Two of these, on opposite sides of a bracket, hold a disposable syringe barrel by its flange.

- Datum: the bracket's flat side face, with heights from its top edge. The barrel's axis is 21.15 mm behind the face; the bracket's underside is at −10 mm.
- Fixing: two M3 × 8 cap screws, 18 mm apart, at −5 mm.
- The barrel's flange lies against the underside: 1 to 4.5 mm thick, 42 × 27 mm at most, ends rounded. Barrel: up to 26 mm in diameter.
- It goes in lengthwise between the two pieces and locks by about a quarter turn, by hand. The height is set once for each make of barrel.
- A 2 × 8 mm ISO 2338 m6 pin ends the turn. Seen from outside, it stands 11.2 mm right of centre and 4.85 mm behind the face; the underside has a hole for it.
- Load: 200 N down on each ear.
- 600 a year, handled daily.

The flange must pass one way and catch the other. The lips reach 7.15 mm behind the face, so two of them leave a 28 mm gap: a 27 mm wide flange passes through, and 42 mm long ears overlap each lip by up to 7 mm.

Two slots give 4.4 mm of height setting. The gap above the lip then runs from 0.6 to 5.0 mm, which covers every flange. The slots are sunk 3 mm, so the screw heads lie flush.

I mill it from 6061-T6 and anodise it. The lip is 5 mm thick: even at its edge, 7.15 mm out, 200 N gives only about 12 MPa at its root. The 5 mm plate, cut by the slots, sees under 30 MPa.

A ramp, 3 mm long and 2.2 mm high, leads the ear up as it turns in, and a 30° bevel on the lip's inner edge lifts its side. The pin's hole is 1.98 mm, reamed H7, so the pin presses in tight and stands 3 mm above the lip.

CAD program (FreeCAD, mm):

```python
"""Jaw. The face that lies on the bracket is y = 0; the lip points to +y."""

import math
import FreeCAD as App
import Part
from FreeCAD import Vector

COLUMN = 42.3
CLEAR = {2.5: 2.7, 3: 3.4, 4: 4.2}  # clearance holes for M2.5, M3 and M4 screws
ARM_W = 28
JAW_T, JAW_TOP, JAW_BOTTOM, JAW_EDGE = 5, 0.4, -19.3, 0.8
JAW_FACET, JAW_FACET_ANGLE, JAW_BEVEL = 1.5, 30, 2.5  # the lower front edge: a shallow facet, then 45 degrees
LIP_GAP, LIP_Z, RAMP_L, RAMP_H = 28, -14.3, 3, 2.2
LIP_BEVEL, LIP_BEVEL_ANGLE = 2, 30  # lifts the side of an ear onto the lip
STOP_AT = (11.2, -16.3)
STOP_D = 2
STOP_L = 8
STOP_SEAT = STOP_D - 0.02  # H7, from an undersize reamer: the ISO 2338 m6 pin is tight in every jaw
JAW_SCREW_PITCH = 18
SLOT_Z, SLOT_TRAVEL, SLOT_SINK_W, SLOT_SINK = -6.5, 4, 6, 3
JAW_SCREW_X = (-JAW_SCREW_PITCH / 2, JAW_SCREW_PITCH / 2)
LIP_REACH = (COLUMN - LIP_GAP) / 2
STOP_IN_JAW = Vector(STOP_AT[0], STOP_AT[1] + COLUMN / 2, JAW_BOTTOM)


def polygon(points):
    """A face with these corners."""
    return Part.Face(Part.makePolygon(points + points[:1]))


def jaw_outline():
    """Seen from the front; z is the height."""
    x, c = ARM_W / 2, JAW_EDGE
    corners = [(-x + c, JAW_BOTTOM), (x - c, JAW_BOTTOM), (x, JAW_BOTTOM + c), (x, JAW_TOP - c),
               (x - c, JAW_TOP), (-x + c, JAW_TOP), (-x, JAW_TOP - c), (-x, JAW_BOTTOM + c)]
    return polygon([Vector(px, -JAW_T, pz) for px, pz in corners])


def slot(x, width, depth):
    """An upright slot, cut into the jaw from the front."""
    r = width / 2
    low, high = SLOT_Z - SLOT_TRAVEL / 2, SLOT_Z + SLOT_TRAVEL / 2
    a, b = Vector(x + r, -JAW_T, low), Vector(x + r, -JAW_T, high)
    c, d = Vector(x - r, -JAW_T, high), Vector(x - r, -JAW_T, low)
    wire = Part.Wire([
        Part.LineSegment(a, b).toShape(),
        Part.Arc(b, Vector(x, -JAW_T, high + r), c).toShape(),
        Part.LineSegment(c, d).toShape(),
        Part.Arc(d, Vector(x, -JAW_T, low - r), a).toShape(),
    ])
    return Part.Face(wire).extrude(Vector(0, depth, 0))


LIP_TOP = [(-ARM_W / 2, LIP_Z - RAMP_H), (-ARM_W / 2 + RAMP_L, LIP_Z), (ARM_W / 2, LIP_Z)]
LIP_BEVEL_H = LIP_BEVEL * math.tan(math.radians(LIP_BEVEL_ANGLE))
FACET_DEPTH = JAW_FACET * math.tan(math.radians(JAW_FACET_ANGLE))

jaw = jaw_outline().extrude(Vector(0, LIP_REACH + JAW_T, 0))
front_edges = [e for e in jaw.Edges if all(abs(v.Y + JAW_T) < 1e-5 for v in e.Vertexes)]
jaw = jaw.makeChamfer(JAW_EDGE - 0.1, front_edges)
lip_edge = [e for e in jaw.Edges
            if abs(e.CenterOfMass.y - LIP_REACH) < 1e-5 and abs(e.CenterOfMass.z - JAW_BOTTOM) < 1e-5]
jaw = jaw.makeChamfer(JAW_EDGE - 0.1, lip_edge)

# what stays is the lip, with a ramp where the ear comes in
above_lip = polygon([Vector(x, 0, z) for x, z in LIP_TOP + [(ARM_W / 2, JAW_TOP), (-ARM_W / 2, JAW_TOP)]])
jaw = jaw.cut(above_lip.extrude(Vector(0, LIP_REACH, 0)))

for profile in (
    [(-JAW_T, JAW_BOTTOM + JAW_BEVEL + JAW_FACET), (-JAW_T, JAW_BOTTOM),
     (-JAW_T + FACET_DEPTH + JAW_BEVEL, JAW_BOTTOM), (-JAW_T + FACET_DEPTH, JAW_BOTTOM + JAW_BEVEL)],
    [(LIP_REACH - LIP_BEVEL, LIP_Z), (LIP_REACH, LIP_Z - LIP_BEVEL_H), (LIP_REACH, LIP_Z)],
):
    face = polygon([Vector(-ARM_W, y, z) for y, z in profile])
    jaw = jaw.cut(face.extrude(Vector(2 * ARM_W, 0, 0)))

for width, depth in ((SLOT_SINK_W, SLOT_SINK), (CLEAR[3], JAW_T)):
    for x in JAW_SCREW_X:
        jaw = jaw.cut(slot(x, width, depth))

jaw = jaw.cut(Part.makeCylinder(STOP_SEAT / 2, STOP_L, STOP_IN_JAW))  # H7

result = jaw.removeSplitter()
Part.show(result)
```
